Needed: 200 a year of the rear half of a left shoulder block, for a hand-posed robot figure. Datum: the trunk's shoulder ball; x outboard, y back, z up, mm.
- The ball's steel stud runs outboard along x: hexagon 5 across flats, ending at x 11.5, tapped M2. No play; 90 N·mm. The fixed socket reaches x 3.8, and the block leans 20° on it.
- The arm's 7 mm ball, at (21.4, 0, −4.7), is clamped between this half and a front cover and must hold 90 N·mm about y at friction 0.2. Its 2 mm dowel points back and may rock 12°.
- The arm's head, 7.6 thick, swings between the halves.
- M2 screws along y, at (x, z): fixing (10.4, 5.4), (10, −5.9), nuts at the back; clamping (29.8, −6.3).
- Swivel ball, 5.4 mm, at (10, 0, −15), on an M2 screw along y, its nut at the back.
- A hose loops behind, between ferrules on M2 screws at (11.6, 9.4, 0.6), facing outboard, and (32.6, 9.4, 1.2), facing inboard and 30° up.
- M2.5 shell spacer facing back at (17.6, 9, −9.4).

Friction about y acts only some 2.6 mm out, so 90 N·mm takes 87 N on the arm's ball. One clamp screw is enough: it sits 19.6 mm from the fixing screws and the ball 11.2 mm, so 50 N at the screw does it. A rib from ball to screw, out to y 7.2, stiffens the 2 mm plate along that line.

The stud's hexagon is pressed into a pocket broached to 4.92 mm, because a printed one would have play. The pocket begins in a cone that narrows toward the ball, to clear the socket when the block leans. Behind the arm's ball a funnel with 12° flanks stops the dowel when the arm twists. When it leans, the stud's 3.2 mm neck meets the rim of the hub round the ball first, at some 5°.

The hose's two lugs grow from the back, 2.5 mm thick at the inner end and 8.5 mm at the outer. The inner lug leaves no room for a driver on the two fixing nuts, so a raised block between them lies against their flats and keeps them from turning. Two narrow windows pass through the plate. With slanted lugs and a funnel, it is laser-sintered in PA12.

The model, in FreeCAD:

```python
"""Left shoulder body."""

import math
import FreeCAD as App
import Part
from FreeCAD import Vector

CLEAR = 2.3
NUT_POCKET = 4.1
NUT_SINK = 0.8
MOUNT_PILOT = 2.1
MOUNT_STUD = 5
PLAY = 0.2
COVER_GAP = 0.8
LEAD_IN = 0.3
EDGE = 0.6  # facet on the nylon pieces
BALL_D = 7
STUD_AF = 5
SHORT_STUD = 11.5
STUD_CORNERS = 5.6
STUD_POCKET = STUD_AF - 0.08  # the hexagon is pressed into a broached pocket, and keys its link without play
BROACH_STOCK = 0.08  # the pocket is drawn as printed, so much narrower than the broach leaves it
STUD_SEAT = 7.5  # where a short stud's link begins
STUD_MOUTH, STUD_COLLAR, STUD_WALL = 6, (7.2, 10), 1.7  # the pocket runs on in a conical collar, to this far from the ball; nylon between the stud's end and its screw's washer
DOWEL_D = 2
DOWEL_PLAY = 12  # degrees that it rocks in the block's funnel: the stop of the limb's twist; its lean ends sooner, where the stud's neck meets a hub
SWIVEL_D = 5.4
BLOCK_IN, BLOCK_OUT, BLOCK_BOSS = 4, 6, 9
NUT_BOSS_R, BLOCK_RIB, HUB_FACE, WEB_SPLIT = 3.1, 7.2, 2, 1.8  # wall round a nut pocket; back of the rear rib; face of the hubs; where the cover's web ends
SWIVEL_HUB_R, SWIVEL_RELIEF = 2.3, 0.9  # the cylinder's cap rocks further than the limb can lean
LIFT_STOP = 45
SHOULDER_REAR_MOUNT = Vector(17.6, BLOCK_BOSS, -9.4)
ARM_BALL = Vector(21.4, 0, -4.7)
ARM_EYE = Vector(10, 0, -15)
SHOULDER_SCREWS = ((10.4, 5.4), (10, -5.9))
SHOULDER_CLAMPS = ((29.8, -6.3),)
SHOULDER_OUTLINE = ((7.5, 6.6), (9, 8.2), (13.2, 8.2), (14.8, 4.7), (35.4, 4.7), (40, 0), (36.6, -4.2), (33, -4.6), (32.4, -10.4), (29, -13), (15.5, -12.8), (12.8, -17.8), (7.5, -17.8))
INNER_FERRULE, OUTER_FERRULE, OUTER_FERRULE_TILT = (11.6, -9.4, 0.6), (32.6, -9.4, 1.2), 30  # of the front hose; the rear one mirrors it
X, Y, Z = Vector(1, 0, 0), Vector(0, 1, 0), Vector(0, 0, 1)
AXES = {"x": X, "y": Y, "z": Z}


def polar(radius, angle, centre=(0, 0)):
    return centre[0] + radius * math.cos(math.radians(angle)), centre[1] + radius * math.sin(math.radians(angle))


def wide(half, centre=0):
    return centre - half, centre + half


def join(body, *solids):
    for solid in solids:
        body = body.fuse(solid).removeSplitter()
    return body


def carve(body, *tools):
    for tool in tools:
        body = body.cut(tool).removeSplitter()
    return body


def point(axis, height, flat):
    """The flat point, at that height along the axis."""
    u, v = flat
    if axis == "x":
        return Vector(height, u, v)
    if axis == "y":
        return Vector(u, height, v)
    return Vector(u, v, height)


def plate(axis, span, *corners, edge=0):
    """The outline, extruded over span along the axis, with both rims chamfered by edge."""
    low, high = sorted(span)
    way = AXES[axis]
    points = [point(axis, low, corner) for corner in corners]
    solid = Part.Face(Part.makePolygon(points + points[:1])).extrude(way * (high - low))
    if edge:
        middle = (low + high) / 2
        rims = [e for e in solid.Edges if abs(e.CenterOfMass.dot(way) - middle) > 0.01]
        solid = solid.makeChamfer(edge, rims)
    return solid


def block(xs, ys, zs):
    spans = [sorted(span) for span in (xs, ys, zs)]
    return Part.makeBox(*(high - low for low, high in spans), Vector(*(low for low, _ in spans)))


def disc(axis, span, centre, radius):
    low, high = sorted(span)
    return Part.makeCylinder(radius, high - low, point(axis, low, centre), AXES[axis])


def bar(axis, span, start, end, radius):
    """A link with round ends."""
    low, high = sorted(span)
    way = AXES[axis]
    start, end = point(axis, low, start), point(axis, low, end)
    along = end - start
    along.normalize()
    along = along * radius
    aside = way.cross(along)
    outline = Part.Wire([
        Part.LineSegment(start + aside, end + aside).toShape(),
        Part.Arc(end + aside, end + along, end - aside).toShape(),
        Part.LineSegment(end - aside, start - aside).toShape(),
        Part.Arc(start - aside, start - along, start + aside).toShape(),
    ])
    return Part.Face(outline).extrude(way * (high - low))


def hole(at, way, diameter, length):
    return Part.makeCylinder(diameter / 2, length, at, way)


def hexagon(at, way, flats, length, across=X):
    """Its corners point along across."""
    aside = way.cross(across)
    radius = flats / 2 / math.cos(math.radians(30))
    corners = []
    for i in range(6):
        u, v = polar(radius, 60 * i)
        corners.append(at + across * u + aside * v)
    return Part.Face(Part.makePolygon(corners + corners[:1])).extrude(way * length)


def cone(at, way, first, last, length):
    return Part.makeCone(first / 2, last / 2, length, at, way)


def ball_seat(at, diameter=BALL_D):
    return Part.makeSphere(diameter / 2, at, Y)


def mount_hole(at, way, stud=MOUNT_STUD):
    """The pilot of a shell mount that points along way."""
    return hole(at, way * -1, MOUNT_PILOT, stud + 0.6)


def nut_pocket(seat, way, depth=NUT_SINK, across=Y):
    """Holds an M2 nut that stands on seat, so that a screwdriver alone tightens it."""
    return hexagon(seat, way, NUT_POCKET, depth, across)


def key_pocket(mouth, way, depth, across=X):
    """Takes the hexagon of a ball stud."""
    return [
        hexagon(mouth, way, STUD_POCKET - BROACH_STOCK, depth, across),
        cone(mouth, way, STUD_CORNERS + LEAD_IN, STUD_AF - LEAD_IN, 1.5 * LEAD_IN),
    ]


def stud_collar(way):
    """Carries the pocket of a short stud, whose ball is at the origin, up to the stud's neck."""
    return cone(way * STUD_MOUTH, way, *STUD_COLLAR, STUD_SEAT - STUD_MOUTH)


def stud_pocket(way, across):
    return [
        *key_pocket(way * STUD_MOUTH, way, SHORT_STUD - STUD_MOUTH, across),
        hole(way * SHORT_STUD, way, CLEAR, STUD_WALL),
    ]


def stop_face(ball, angle, reach):
    """The two ends of the line on which a limb's stud lands when it stands at that angle from plumb."""
    start = polar(STUD_CORNERS / 2, angle, (ball.x, ball.z))
    return polar(reach, angle - 90, start), start


SHOULDER_WEB = ((23.4, 0.4), (27.6, 0.4), (27.6, -2.6), (31.8, -2.6), (32, -5.6), (31.6, -7.6), *stop_face(ARM_BALL, LIFT_STOP, 10.2))


def block_half(outline, web, ball, eye, clamps):
    """A plate with the hubs that grip the limb's ball and guide the cylinder's.
    The web stiffens it from the ball out to the clamp screw."""
    x, z = eye.x, eye.z
    centre = (ball.x, ball.z)
    half = plate("y", (BLOCK_IN, BLOCK_OUT), *outline, edge=0.5)
    half = carve(half, block((x - 3, x + 5), (BLOCK_IN, BLOCK_IN + SWIVEL_RELIEF), (z - 6, z - 0.5)))
    return join(
        half,
        plate("y", (WEB_SPLIT + COVER_GAP, BLOCK_IN + 1), *web),
        disc("y", (BLOCK_IN + 1, BLOCK_RIB), centre, 3.9),
        *(bar("y", (BLOCK_IN + 1, BLOCK_RIB), centre, at, 2.7) for at in clamps),
        disc("y", (BLOCK_IN + SWIVEL_RELIEF, BLOCK_OUT + NUT_SINK), (x, z), NUT_BOSS_R),
        disc("y", (HUB_FACE, BLOCK_IN + 1), centre, 4.2),
        disc("y", (HUB_FACE, BLOCK_IN + 1), (x, z), SWIVEL_HUB_R),
    )


def block_holes(body, ball, eye, screws):
    return carve(
        body,
        ball_seat(ball),
        ball_seat(eye, SWIVEL_D + 2 * PLAY),
        *(disc("y", wide(BLOCK_RIB), at, CLEAR / 2) for at in (*screws, (eye.x, eye.z))),
    )


def body_pockets(body, ball, eye):
    """In the rear half: the trunk stud's key and screw, the eye's nut, and the funnel for the dowel of the limb's ball."""
    body = join(body, stud_collar(X))
    waist, flare = DOWEL_D / math.cos(math.radians(DOWEL_PLAY)), 2 * math.tan(math.radians(DOWEL_PLAY))
    return carve(
        body,
        block((STUD_MOUTH, STUD_SEAT), (-BLOCK_OUT, -BLOCK_IN), wide(BLOCK_OUT)),  # the collar ends at the cover's seam
        *stud_pocket(X, Y),
        nut_pocket(Vector(eye.x, BLOCK_OUT, eye.z), Y, across=Z),
        cone(ball, Y, waist, waist + flare * BLOCK_BOSS, BLOCK_BOSS),
    )


OUTER_FERRULE_WAY = Vector(-math.cos(math.radians(OUTER_FERRULE_TILT)), 0, math.sin(math.radians(OUTER_FERRULE_TILT)))
FERRULE_LUG = 2.5
LONG_LUG = 8.5


def shoulder_ferrules():
    """The seats of the rear shoulder hose's two ferrules."""
    return [Vector(x, -y, z) for x, y, z in (INNER_FERRULE, OUTER_FERRULE)]


def hose_lugs(body):
    inner, outer = shoulder_ferrules()
    inner_lug = bar("x", (inner.x - FERRULE_LUG, inner.x), (inner.y, inner.z), (BLOCK_OUT + 0.6, inner.z), 2.5)
    across = Y * -1
    turn = App.Rotation(across, OUTER_FERRULE_WAY.cross(across), OUTER_FERRULE_WAY, "ZXY")
    outer_lug = plate("z", (-LONG_LUG, 0), (-2.8, -2), (-1.2, -3.8), (4.6, -3.8), (4.6, 3.8), (-1.2, 3.8), (-2.8, 2), edge=EDGE)
    outer_lug = outer_lug.transformed(App.Placement(outer, turn).toMatrix())
    body = join(body, inner_lug, outer_lug)
    return carve(
        body,
        hole(inner, X * -1, CLEAR, FERRULE_LUG),
        hole(outer, OUTER_FERRULE_WAY * -1, CLEAR, LONG_LUG),
    )


def shoulder_windows():
    return [block(xs, wide(BLOCK_OUT), (-2.2, -0.8)) for xs in ((SHORT_STUD + STUD_WALL, 16.2), (28, 32.6))]


def make_left_shoulder_body():
    body = block_half(SHOULDER_OUTLINE, SHOULDER_WEB, ARM_BALL, ARM_EYE, SHOULDER_CLAMPS)
    body = join(
        body,
        plate("y", (-BLOCK_IN, BLOCK_IN + 1), (STUD_SEAT, 6.4), (9.2, 7.7), (SHORT_STUD + STUD_WALL, 7.7), (SHORT_STUD + STUD_WALL, -8.4), (STUD_SEAT, -8.4)),
        hexagon(SHOULDER_REAR_MOUNT, Y * -1, 6, MOUNT_STUD),
    )
    body = hose_lugs(body)
    top, bottom = (z for _, z in SHOULDER_SCREWS)
    body = join(body, block((8.2, 12.4), (BLOCK_IN + 1, BLOCK_OUT + NUT_SINK), (bottom + NUT_POCKET / 2, top - NUT_POCKET / 2)))  # keeps the two nuts beside the lug from turning
    body = block_holes(body, ARM_BALL, ARM_EYE, SHOULDER_SCREWS + SHOULDER_CLAMPS)
    body = carve(body, mount_hole(SHOULDER_REAR_MOUNT, Y))
    body = body_pockets(body, ARM_BALL, ARM_EYE)
    return carve(body, *shoulder_windows())


result = make_left_shoulder_body()
Part.show(result)
```
